- Covers a mower's track motors and wiring behind the engine. The 0.6 kg transmitter is laid on it.
- Datum: x forward, y left, z up from the ground.
- Rear: bulkhead face at x −352, with M6 threads at y ±180, z 374.
- Front: frame flanges, top at z 330, with holes for M6 at x −103, y ±272.
- Below: motor plugs up to z 348, and the motor brakes' hand releases up to z 355; an alternator rises to z 373 between x −278 and −160.
- The engine rises through this level. Its tank's rear is at x −133, y −98 to 88, with 40 mm rounded corners beyond.
- Tracks run outside y ±305.
- Carried: a choke lever on an M6 pivot at x −308, y −268; a rating plate on 3 mm rivets at x −168, y 183 and 255; cable brackets underneath at x −285, y −205 and x −235, y −125.
- Branches, rain. 600 a year.

The rising engine needs a gap in the middle, so the hood is a U: a full-width top with a notch 260 mm wide, back to x −198. The top is at z 392, with 17 mm over the raised alternator.

It is S235, 2 mm, laser-cut and bent, and the cable brackets are welded on. A flat sheet this wide would drum, so its edges are folded down: 17 mm at the sides and 18 mm at the rear, where two tabs lie on the bulkhead for the M6 bolts.

At the front, two legs 22 mm wide are bent from the same sheet and end in feet on the frame's flanges. No separate posts are needed. The bolt holes are 7 mm, for welding error in the frame. The sides end at y ±286, 19 mm from the tracks, and the rear corners have 70 mm radii, so branches slide off. The top's only holes are for the choke's pivot and the plate's rivets, which fill them: an open hole, even of 7 mm, would let rain drip on the wiring and the raised alternator.

The part in CadQuery (millimetres):

```python
"""Hood."""

import cadquery as cq

SIDES = (-1, 1)  # right, left
WALL_TOP = 330
FLANGE_HOLE_Y = 272
BULKHEAD_X = -352
HOOD_TOP, HOOD_T, HOOD_Y, HOOD_FRONT, HOOD_LIP, HOOD_CORNER = 392, 2, 286, -118, 17, 70
NOTCH_X, NOTCH_Y = -198, 130
LEG_W, FOOT_BOLT_X, HOOD_BOLT, HOOD_FLANGE = 22, -103, (180, 374), 18
PLATE_AT = (-175, 219)
PLATE_RIVETS = [(7, -36), (7, 36)]
RIVET_HOLE = 3.2
CHOKE_AT = (-308, -268)

HOOD_LIP_X = BULKHEAD_X + 2 * HOOD_T + HOOD_CORNER + 2  # where the side lips begin

h, bend = HOOD_T / 2, 2 * HOOD_T
rear, edge, front = BULKHEAD_X + bend, HOOD_Y - bend, HOOD_FRONT - bend
leg_y, lip_from = FLANGE_HOLE_Y - LEG_W / 2 - 2, NOTCH_Y + 50


def folded(plane, start, outside, bottom):
    """The section of a sheet folded down from the hood's top; the inside radius is one thickness."""
    d = 1 if outside > start else -1
    return (
        plane.moveTo(start, HOOD_TOP)
        .lineTo(outside - d * bend, HOOD_TOP)
        .tangentArcPoint((d * bend, -bend))
        .lineTo(outside, bottom)
        .lineTo(outside - d * HOOD_T, bottom)
        .lineTo(outside - d * HOOD_T, HOOD_TOP - bend)
        .tangentArcPoint((-d * HOOD_T, HOOD_T))
        .lineTo(start, HOOD_TOP - HOOD_T)
        .close()
    )


# the left half
top = (
    cq.Workplane("XY", origin=(0, 0, HOOD_TOP))
    .moveTo(rear, 0)
    .lineTo(rear, edge - HOOD_CORNER)
    .tangentArcPoint((HOOD_CORNER, HOOD_CORNER))
    .lineTo(front, edge)
    .lineTo(front, NOTCH_Y + 45)
    .tangentArcPoint((-45, -45))
    .lineTo(NOTCH_X + 20, NOTCH_Y)
    .tangentArcPoint((-20, -20))
    .lineTo(NOTCH_X, 0)
    .close()
    .extrude(-HOOD_T)
)
lip = folded(
    cq.Workplane("YZ", origin=(HOOD_LIP_X, 0, 0)), edge - 1, HOOD_Y, HOOD_TOP - HOOD_LIP
).extrude(front - 2 - HOOD_LIP_X)
brow = folded(
    cq.Workplane("XZ", origin=(0, lip_from, 0)), front - 1, HOOD_FRONT, HOOD_TOP - 12
).extrude(-(leg_y - lip_from))
leg = (
    cq.Workplane("XZ", origin=(0, leg_y, 0))
    .moveTo(front - 1, HOOD_TOP)
    .lineTo(front, HOOD_TOP)
    .tangentArcPoint((bend, -bend))
    .lineTo(HOOD_FRONT, WALL_TOP + bend)
    .tangentArcPoint((HOOD_T, -HOOD_T))
    .lineTo(FOOT_BOLT_X + 11, WALL_TOP + HOOD_T)
    .lineTo(FOOT_BOLT_X + 11, WALL_TOP)
    .lineTo(HOOD_FRONT + HOOD_T, WALL_TOP)
    .tangentArcPoint((-bend, bend))
    .lineTo(HOOD_FRONT - HOOD_T, HOOD_TOP - bend)
    .tangentArcPoint((-HOOD_T, HOOD_T))
    .lineTo(front - 1, HOOD_TOP - HOOD_T)
    .close()
    .extrude(-LEG_W)
    .edges("|Z and >X")
    .fillet(8)
)
hood = top.union(lip).union(brow).union(leg).mirror("XZ", union=True)

# stiffens the hood and lies on the bulkhead
back = folded(cq.Workplane("XZ"), rear + 1, BULKHEAD_X, HOOD_BOLT[1] - 10).extrude(
    HOOD_BOLT[0] + 14, both=True
)
gap = cq.Workplane("XY", origin=(BULKHEAD_X, 0, HOOD_TOP - 2 * HOOD_FLANGE)).box(
    3 * HOOD_T, 2 * (HOOD_BOLT[0] - 14), HOOD_FLANGE, centered=(True, True, False)
)
hood = hood.union(back).cut(gap)

hood = (
    hood.copyWorkplane(cq.Workplane("XY", origin=(0, 0, HOOD_TOP)))
    .pushPoints([CHOKE_AT])
    .hole(6.3, HOOD_T)
    .copyWorkplane(cq.Workplane("XY", origin=(*PLATE_AT, HOOD_TOP)))
    .pushPoints(PLATE_RIVETS)
    .hole(RIVET_HOLE, HOOD_T)
    .copyWorkplane(cq.Workplane("YZ", origin=(BULKHEAD_X + HOOD_T, 0, 0)))
    .pushPoints([(s * HOOD_BOLT[0], HOOD_BOLT[1]) for s in SIDES])
    .hole(7, HOOD_T)
    .copyWorkplane(cq.Workplane("XY", origin=(0, 0, WALL_TOP + HOOD_T)))
    .pushPoints([(FOOT_BOLT_X, s * FLANGE_HOLE_Y) for s in SIDES])
    .hole(7, HOOD_T)
)

result = hood
```
